A 7 mm power cable enters a servo motor through a plastic hood on its side, and the hood and the cable must both be sealed against water jets and oil. Heights are from the motor's axis, lengths from the hood's front edge. The hood's underside lies at 20.8. The motor's surface is flat at 19.5 on one side of the cable; on the other, -y in the program, it is round and falls to about 17.7 at the hood's edge. Behind the notch it also falls away at 1.5 degrees. The hood is 15.6 x 20 mm with 1.3 mm walls; its first inner rib starts at 3, and a cross wall at 13.2. The cable's centre is at 25.3. The frame has a notch 9 mm wide from 10.2 to its end at 14.7; the cores use it up to 13.2, and behind that a metal spigot at 18.49 closes it from below. The hood's foot, a slot shape 4 mm wide and 14.4 mm long, passes through to the metal, centred 17.5 behind the front edge. Quantity: 30,000 a year.

Hood, cable and notch meet within a few millimetres, so one NBR moulding seals all three and leaves no joint between separate seals.

On the flat half the seat plate is 1.65 mm thick when free in a 1.3 mm gap, which squeezes it by 0.35 mm, or 21%. On the round half it follows the curve and grows to about 3.45 mm at the hood's edge, in a gap of 3.1 mm, where the same 0.35 mm is only 10%. That is too little to trust against water jets, so elastic adhesive sealant goes on both faces of the plate and round the bush. It also holds the hood's front down, since both screws are at the foot. The plate stands 0.4 mm outside the hood on both sides and at the rear, and ramps down in front.

At the front the plate rises into a bush about 2 mm long that fills the hood between its front wall and first rib. It is 0.35 mm oversize toward the hood's walls, and its 6.6 mm bore grips the 7 mm jacket.

A window 9 mm wide, from 10.2 to 13.2, passes the cores. Behind it a tongue drops into the rest of the notch and presses about 0.17 mm on to the spigot, so water can't run in along the notch. A slot lets the foot reach metal.

The part in FreeCAD (millimetres):

```python
"""Power grommet. Under the cross wall of the hood, here called the outlet, a tongue fills the frame's notch down to the metal spigot.

x = 0 is the hood's underside, 20.8 from the motor's axis, and z = 0 is the hood's front edge.
The body under it is drawn from the motor's axis and mounting face, and then moved there.
"""

import math
import FreeCAD as App
import Part
from FreeCAD import Vector

MOUNT_ANGLES = (135, 315)
BODY, CORNER_R = 39, 4
HEAD_ROOM = 0.2  # between the round corners and the heads of the M4 mounting screws
BRACKET_Z = 60.7
CAST_DRAFT = 1.5
CORE_D = 37
NOTCH_W, NOTCH_Z = 9, 56.2
LUG_H = 5.8
OUTLET_L = 20
OUTLET_W = 15.6
OUTLET_WALL = 1.3
OUTLET_DRAFT = 1.5
OUTLET_SCREW_Z, OUTLET_SCREW_Y = 17.5, (-5.2, 5.2)  # from the outlet's front
FOOT_W = 4
SEAT_MARGIN, SEAT_RAMP, SQUEEZE, WINDOW_END_Z = 0.4, 1.2, 0.35, 13.2
BUSH_BITE = 0.2
POWER = dict(z=46, base=20.8, high=10.2, bevel=2.8, cable=7, cable_x=4.5,
             bush=3, crimp=4, opening=NOTCH_Z - 46)


def polar(radius, angle):
    return radius * math.cos(math.radians(angle)), radius * math.sin(math.radians(angle))


def rise(run, angle):
    return run * math.tan(math.radians(angle))


def drawn(points):
    """A closed outline."""
    return Part.makePolygon([Vector(*p) for p in points + points[:1]])


def body_outline(across, z=0, ease=0):
    """The motor body's section: square with small corners at 45 and 225 degrees, and fully round, less ease, at 135 and 315."""
    half = across / 2
    edges = []
    for side in (half, -half):
        radius = math.copysign(CORNER_R + half - BODY / 2, side)
        centre = side - radius
        dx, dy = polar(radius, 45)
        start = Vector(side, 0, z)
        corner_start = Vector(side, centre, z)
        corner_end = Vector(centre, side, z)
        end = Vector(0, side, z)
        middle = Vector(*polar(side - math.copysign(ease, side), MOUNT_ANGLES[0]), z)
        edges += [
            Part.LineSegment(start, corner_start).toShape(),
            Part.Arc(corner_start, Vector(centre + dx, centre + dy, z), corner_end).toShape(),
            Part.LineSegment(corner_end, end).toShape(),
            Part.Arc(end, middle, Vector(-side, 0, z)).toShape(),
        ]
    return Part.Wire(edges)


def foot_outline(width, x, z):
    """An outlet's foot, or its seat, round both screws."""
    left, right = OUTLET_SCREW_Y
    r = width / 2
    return Part.Wire([
        Part.LineSegment(Vector(x, left, z - r), Vector(x, right, z - r)).toShape(),
        Part.Arc(Vector(x, right, z - r), Vector(x, right + r, z), Vector(x, right, z + r)).toShape(),
        Part.LineSegment(Vector(x, right, z + r), Vector(x, left, z + r)).toShape(),
        Part.Arc(Vector(x, left, z + r), Vector(x, left - r, z), Vector(x, left, z - r)).toShape(),
    ])


def outlet_block(size, inset):
    """The hood with bevelled shoulders, less inset all round."""
    high, half = size["high"] - inset, OUTLET_W / 2 - inset
    bevel = size["bevel"] + rise(high, OUTLET_DRAFT) - 0.5 * inset
    sections = []
    for x in (0, high):
        draft = rise(x, OUTLET_DRAFT)
        y, front, rear = half - draft, inset + draft, OUTLET_L - inset - draft
        sections.append(drawn([(x, -y, front), (x, y, front), (x, y, rear), (x, -y, rear)]))
    block = Part.makeLoft(sections, True, True)
    for side in (-1, 1):
        shoulder = drawn([(high, side * (half - bevel), 0), (high, side * half, 0), (high - bevel, side * half, 0)])
        block = block.cut(Part.Face(shoulder).extrude(Vector(0, 0, OUTLET_L)))
    return block


def cable_pin(size):
    """The bush's bore."""
    length = 2 * OUTLET_W
    return Part.makeCylinder(size["cable"] / 2 - BUSH_BITE, length, Vector(size["cable_x"], 0, size["crimp"] - length))


def grommet(size, under):
    """The outlet's seat, shaped to the body under it, in one moulding with the bush, which is tight on the cable. Drawn free."""
    front, rear, low = -SEAT_MARGIN, OUTLET_L + SEAT_MARGIN, BODY / 2 - size["base"]
    half = OUTLET_W / 2 + SEAT_MARGIN
    profile = drawn([(SQUEEZE, -half, front), (SQUEEZE, -half, rear), (-4, -half, rear),
                     (-4, -half, front - SEAT_RAMP), (low + 0.4, -half, front - SEAT_RAMP)])
    seal = Part.Face(profile).extrude(Vector(0, 2 * half, 0))
    seal = seal.cut(under.translated(Vector(-size["base"], 0, -size["z"])))

    below = Part.makeBox(2 * OUTLET_W, 2 * OUTLET_W, size["bush"] + 1, Vector(-OUTLET_W, -OUTLET_W, -1))
    bush = outlet_block(size, OUTLET_WALL - SQUEEZE).common(below)
    seal = seal.fuse(bush).removeSplitter()

    window = Part.makeBox(4 + SQUEEZE, NOTCH_W, WINDOW_END_Z - size["opening"], Vector(-4, -NOTCH_W / 2, size["opening"]))
    foot = Part.Face(foot_outline(FOOT_W, -4, OUTLET_SCREW_Z)).extrude(Vector(4 + SQUEEZE, 0, 0))
    return seal.cut(window).cut(foot).cut(cable_pin(size)).removeSplitter()


frame = Part.Face(body_outline(BODY, 0, HEAD_ROOM)).extrude(Vector(0, 0, BRACKET_Z))
lug_h = LUG_H + SEAT_MARGIN
lugs = Part.makeLoft([
    body_outline(BODY, BRACKET_Z, HEAD_ROOM),
    body_outline(BODY - 2 * rise(lug_h, CAST_DRAFT), BRACKET_Z + lug_h, HEAD_ROOM),
], True, True)
notch = Part.makeBox(BODY, NOTCH_W, BRACKET_Z - NOTCH_Z, Vector(0, -NOTCH_W / 2, NOTCH_Z))
notch = notch.cut(Part.makeCylinder(CORE_D / 2 - SQUEEZE / 2, BRACKET_Z, Vector(0, 0, NOTCH_Z - 1)))
body = frame.cut(notch).fuse(lugs)

result = grommet(POWER, body)
Part.show(result)
```
